- Seat between a nut and a coil spring. The spring keeps a bolt tight that draws up the wedge of a crusher's moving jaw plate.
- Bolt: M36, through the middle of the spring.
- Spring: 90 mm outside, 17.46 mm wire, so 55.1 mm inside, with ground ends. It must stay centred on the bolt.
- Nut: 55 mm across flats, bearing on the side away from the spring.
- Load: the spring is squeezed from 133 to 115 mm at about 800 N/mm, 800 x 18 = 14.4 kN.
- It rides on the jaw at 220 strokes a minute, outdoors in abrasive dust.
- Four per machine, 80 a year.

The nut is narrower than the spring, so this washer has to carry 14.4 kN outward from one to the other and keep the spring from wandering as the jaw shakes.

It is a 90 mm flange, as wide as the spring, with a 54 mm spigot that enters the coil with about 0.5 mm of clearance all round. The 37 mm bore passes the M36 bolt.

The flange is 12.7 mm thick. The spring presses on a mean diameter of 72.5 mm, some 8.8 mm outside the nut's flats. Bending there is 14.4 kN x 8.8 mm / (π x 55 mm x 26.9 mm²) = 27 MPa, which plain S235 carries easily.

All its faces are round about one axis, so it is turned from bar, spigot first, and then blackened.

CAD program (FreeCAD, mm):

```python
"""Spring washer."""

import FreeCAD as App
import Part
from FreeCAD import Vector

CLEAT_T = 12.7
EDGE = 1
WASHER_BORE = 37
outside, wire = 90, 17.46


def section(corners):
    """Half a section (r, z) of a piece that is round about z."""
    points = [Vector(r, 0, z) for r, z in corners]
    return Part.Face(Part.makePolygon(points + points[:1]))


def land(d, low, high, low_edge=EDGE, high_edge=EDGE, way=-1):
    """One diameter of a turned piece from low to high, with the chamfers at its two ends."""
    r = d / 2
    return list(dict.fromkeys([(r + way * low_edge, low), (r, low + low_edge), (r, high - high_edge), (r + way * high_edge, high)]))


def bore_land(*sizes):
    return land(*sizes, way=1)


spigot = land(round(outside - 2 * wire - 1), -CLEAT_T, 0, EDGE, 0)
flange = land(outside, 0, CLEAT_T)
bore = bore_land(WASHER_BORE, -CLEAT_T, CLEAT_T)

profile = section(spigot + flange + bore[::-1])
result = profile.revolve(Vector(0, 0, 0), Vector(0, 0, 1), 360)
Part.show(result)
```
